- Stops the battery of a small robot vacuum from rattling in its bay.
- The cell is a cylinder, 18.4 mm across and 68 long, weighing 38 g. It lies against a rigid roof above.
- Below it is the flat inside of a plastic door. The cell's lowest line is 1.2 mm from that face.
- Two ribs on the door run along the cell, 14.8 mm apart and 64 long. The part lies between them.
- It must stay on the door when the owner takes the door off, and take up the tolerances of cell and bay.
- Dry, indoors, warm while charging.
- Quantity: 200,000 a year.

A gap that varies from robot to robot calls for something soft, so the pad is foam, with adhesive on one side to keep it on the door. It is cut from sheet on a steel-rule die, which costs next to nothing to make.

The foam is 2 mm thick in a 1.2 mm gap, so the cell squeezes it by 0.8 mm, or 40 %. That presses the cell against the roof and still leaves some spring if the gap grows.

A round cell sinks into flat foam along a strip only. At 0.8 mm deep, with a radius of 9.2, the strip is 2 x √(9.2² - 8.4²) = 7.5 mm wide. The pad's 12 mm covers that with room for careless placing, and still fits between the ribs with 1.4 mm on each side. Its 50 mm length supports most of the cell and stays clear of the ribs' ends. Corners are rounded to 2 mm.

CAD program (CadQuery, mm):

```python
"""Battery pad."""

import cadquery as cq

CELL_PAD, CELL_PAD_T, PAD_ROUND = (12, 50), 2, 2


result = (
    cq.Workplane("XY")
    .rect(*CELL_PAD)
    .extrude(CELL_PAD_T)
    .edges("|Z")
    .fillet(PAD_ROUND)
)
```
